Each side of a rescue boat's transom carries a towing eye and a cord cleat, whose nuts must not sink into the plastic. Taking the eye's axis as datum, its M6 bolt comes through there and the cleat's two M4 screws come through 25 and 45 mm inboard at the same height. The plastic behind them is a flat pad, reaching 11 mm outboard, 57 mm inboard, 17 mm down and 26.7 mm up. The eye is pulled straight astern with up to 1,000 N, and its nut bears on a washer of 12 mm. Bilge water is salt. Port and starboard together take 400 pieces a year.

The task is to spread one bolt's pull over soft plastic. The washer alone has about 79 mm² and would press with 1,000 / 79 = 13 MPa on a plastic that creeps.

I cut a plate of 68 x 34 mm from 2 mm stainless sheet (316) on the laser; it is then tumbled and passivated against salt water. If only the 22 x 34 mm round the eye bears, the pressure falls to about 1.4 MPa.

One plate serves all three fasteners, with holes of 6.6 and 4.5 mm. It uses the pad's full width. In height it reaches 17 mm both up and down, although there is more room above: the plate is then symmetrical about the row of holes and fits port and starboard with either face to the plastic. A taller one would serve both sides too, but only if turned over. The corners are rounded to 4 mm.

The part in build123d (millimetres):

```python
"""Backing plate, drawn for the starboard side: X points outboard and Y up, from an origin 147 inboard of the eye's axis and 41 below it."""

from build123d import *

TOW_EYES = [(-147, 41), (147, 41)]
CLEATS = [(-112, 41), (112, 41)]
CLEAT_PITCH = 20
DOUBLER_Y = (90, 158)
BACKING_H = 34
BACKING_T = 2
CUT = Mode.SUBTRACT


def transom_plate(low, high, thickness):
    """Lies behind a tow eye and the cleat beside it."""
    (y, z), (inboard, outboard) = CLEATS[1], DOUBLER_Y
    with BuildPart() as part:
        with BuildSketch():
            with Locations(((inboard + outboard) / 2, (low + high) / 2)):
                RectangleRounded(outboard - inboard, high - low, 4)
            with Locations(TOW_EYES[1]):
                Circle(6.6 / 2, mode=CUT)
            with Locations([(y + s * CLEAT_PITCH / 2, z) for s in (-1, 1)]):
                Circle(4.5 / 2, mode=CUT)
        extrude(amount=thickness)
    return part.part


result = transom_plate(*(TOW_EYES[1][1] + s * BACKING_H / 2 for s in (-1, 1)), BACKING_T)
```
